- Tread of an idle guide wheel that rolls along the edge of solar module frames and keeps a cleaning robot from sliding down the slope.
- Datum: the wheel's axis and mid-width.
- Hub: aluminium rim, 66 mm across and 22 mm wide. The tread may key into it by up to 2 mm.
- The frame's edge, anodised aluminium 40 mm deep, lies 38 mm from the axis and must not be scratched.
- Load: up to 140 N on one wheel, at 66 rpm.
- It crosses gaps of 20 mm between frames and sideways steps of 10 mm, and ends each run against a rubber buffer at creep speed.
- Full sun, dust, -20 to 60 C.
- 1,800 a year.

The tread must be soft enough to spare the anodised frame and tough enough for thousands of frame joints. Polyurethane does both. A pressed-on rubber ring could creep off when it hits a sideways step, so the tread is injected round the primed hub in a mould. At 1,800 a year a small mould pays.

Axis and frame edge set the outside at 76 mm, which leaves 5 mm of polyurethane over the rim: enough to cushion a joint and thin enough to stay firm under 140 N.

Besides the bond, a ridge inside the tread fills a channel in the rim, 1 mm deep, 14 mm wide at the top and 10 mm at its floor. The sloping flanks let the melt fill it and stop the tread from walking sideways if the bond ages. The tread is as wide as the rim, 22 mm. Its outer edges are rounded to 3 mm, since a sharp edge would chip first at the gaps.

CAD program (FreeCAD, mm):

```python
"""Guide tyre."""

import FreeCAD as App
import Part
from FreeCAD import Vector

TREAD_KEY = 1
GUIDE_D = 76
GUIDE_W = 22
GUIDE_EDGE = 3
GUIDE_HUB_D = 66


def spun(points):
    """Revolves a profile of (radius, z) about z."""
    corners = [Vector(r, 0, z) for r, z in points]
    face = Part.Face(Part.makePolygon(corners + corners[:1]))
    return face.revolve(Vector(0, 0, 0), Vector(0, 0, 1), 360)


def tread_seat(d, w):
    """Rim of a hub, with the shallow channel that keys the tread on."""
    r, land = d / 2, w / 2 - 4
    return [(r, -w / 2), (r, -land), (r - TREAD_KEY, TREAD_KEY * 2 - land), (r - TREAD_KEY, land - TREAD_KEY * 2), (r, land), (r, w / 2)]


d = GUIDE_D
seat_d = GUIDE_HUB_D
w = GUIDE_W
edge = GUIDE_EDGE

tread = spun(tread_seat(seat_d, w) + [(d / 2, w / 2), (d / 2, -w / 2)])
rims = [e for e in tread.Edges if isinstance(e.Curve, Part.Circle) and abs(e.Curve.Radius - d / 2) < 1e-6]
tread = tread.makeFillet(edge, rims)

result = tread
Part.show(result)
```
